- Trips the limit switch of a plotter's arm just before the arm reaches its hard stop.
- Sits on a flat plate, 3.5 thick. Datum: the plate's M3 hole, x = 0 on the plate's face, the switch toward -x, z up.
- A cross groove in the plate, 9.6 long, 2.4 wide and 1.4 deep, lies 5.5 below the hole.
- Switch lever: its tip is near y 0 and covers z -0.5 to 3.5. At the hard stop it must be pressed to x -19.
- It stands out where hands reach: allow for a 30 N knock downward at its tip.
- There is no room for a spanner: the screw is turned from the plate's far side.
- 50 a year.

This is a short bracket with one screw. Its tip face lies at x -19, where the lever has to be at the hard stop, and covers most of the lever's width.

A single screw would let it swing, so a key 2 wide and 1.2 high sits in the plate's groove. The nut lies against the root, 6 mm from the plate, right under the bridge. The gap between its flat and the bridge is 0.25 mm, so it cannot turn and needs no spanner.

The knock sets the bridge's thickness. At the root the moment is 30 N × 11 mm = 330 N·mm; a section of 9.2 × 5 mm then sees about 9 MPa. PETG stands that if the layers run along the bridge, so the striker is printed on its side. Printed upright, the same load would pull the layers apart.

The part in CadQuery (millimetres):

```python
"""Striker. Origin at its screw, on the servo plate. The bridge keeps the nut from turning."""

import cadquery as cq

M3_CLEAR = 3.4
PLATE_X = 66.5
REAR_X, FRONT_X = -178, 213
END_T = 5
FORK_REACH, FORK_W = 8, 10
SERVO_PLATE_T = 3.5
SERVO_X = FRONT_X - SERVO_PLATE_T
LEVER_AT = (2, 5.9)
LEVER_RISE = 1.7
CURL_H = 0.9
PRESSED_V = LEVER_AT[1] + LEVER_RISE + CURL_H + 0.5  # at a hard stop the lever still has 0.5 to go
X_BOARD = (48, -14)
STRIKER_W, STRIKER_T = 9.2, 2
STRIKER_TOP = 8
STRIKER_ROOT = 6
KEY_Z = -5.5
KEY_W = 2
KEY_H = 1.2
X_RANGE = (PLATE_X - FRONT_X + FORK_REACH + FORK_W / 2, -PLATE_X - REAR_X - END_T)
STRIKER_L = SERVO_X + X_RANGE[0] - X_BOARD[0] - PRESSED_V

under, key_low, key_high = 3, KEY_Z - KEY_W / 2, KEY_Z + KEY_W / 2
striker = (
    cq.Workplane("XZ")
    .polyline([(0, STRIKER_TOP), (-STRIKER_L, STRIKER_TOP), (-STRIKER_L, 0), (STRIKER_T - STRIKER_L, 0),
               (STRIKER_T - STRIKER_L, under), (-STRIKER_ROOT, under), (-STRIKER_ROOT, key_low),
               (KEY_H, key_low), (KEY_H, key_high), (0, key_high)])
    .close()
    .extrude(STRIKER_W / 2, both=True)
    .edges("|Y and >Z").fillet(1.7)
    .edges("|Y and >X").fillet(0.4)
    .edges(cq.selectors.NearestToPointSelector((STRIKER_T - STRIKER_L, 0, under))).fillet(1)
    .cut(cq.Workplane("YZ").circle(M3_CLEAR / 2).extrude(-STRIKER_ROOT))
)

result = striker
```
